A belt conveyor's frame has two long rails and two pairs of legs, all of 30 mm square tube. The facing sides of the rails are 515 mm apart, and so are those of the legs. We need members that hold these distances.

One goes between the rails near mid-length, centred on their height. The returning belt passes 24 mm above the rail tops and must not be touched. The other two join the legs of each pair, with their centre 115 mm above the floor. People will put a foot on those, so allow 1 kN at mid-span. The floor may be wet at times. With 12 conveyors a year, that makes 36 pieces.

All three gaps are 515 mm, so one part covers them. The foot on the lower tie is the hardest case: 1 kN x 515 / 4 = 129 N·m. A 30 x 30 x 2 mm square tube takes that at about 69 MPa in S235.

The same 30 mm height as rails and legs lets the joints sit flush; the welds fill the rounded edges. Between the rails it stays level with their tops, so the belt keeps its full 24 mm.

A solid bar would be heavier for no use, and an angle would twist under an off-centre foot. The piece is sawn square at both ends and has no holes. Welding closes the tube ends against water, and white paint covers the rest.

The model, in FreeCAD:

```python
"""Cross tie."""

import FreeCAD as App
import Part
from FreeCAD import Vector

TUBE = 30
SQUARE_30 = {"w": TUBE, "h": TUBE, "wall": 2, "r": 3}
FRAME_W = 575
INNER_W = FRAME_W - 2 * TUBE


def rounded_bar(w, h, r, length):
    """A bar along z, centred on the axis, with its long edges rounded."""
    box = Part.makeBox(w, h, length, Vector(-w / 2, -h / 2, 0))
    return box.makeFillet(r, [e for e in box.Edges if e.BoundBox.ZLength > length / 2])


stock = SQUARE_30
length = INNER_W
wall = stock["wall"]

outer = rounded_bar(stock["w"], stock["h"], stock["r"], length)
inner = rounded_bar(stock["w"] - 2 * wall, stock["h"] - 2 * wall, stock["r"] - wall, length)
bar = outer.cut(inner)

result = bar
Part.show(result)
```
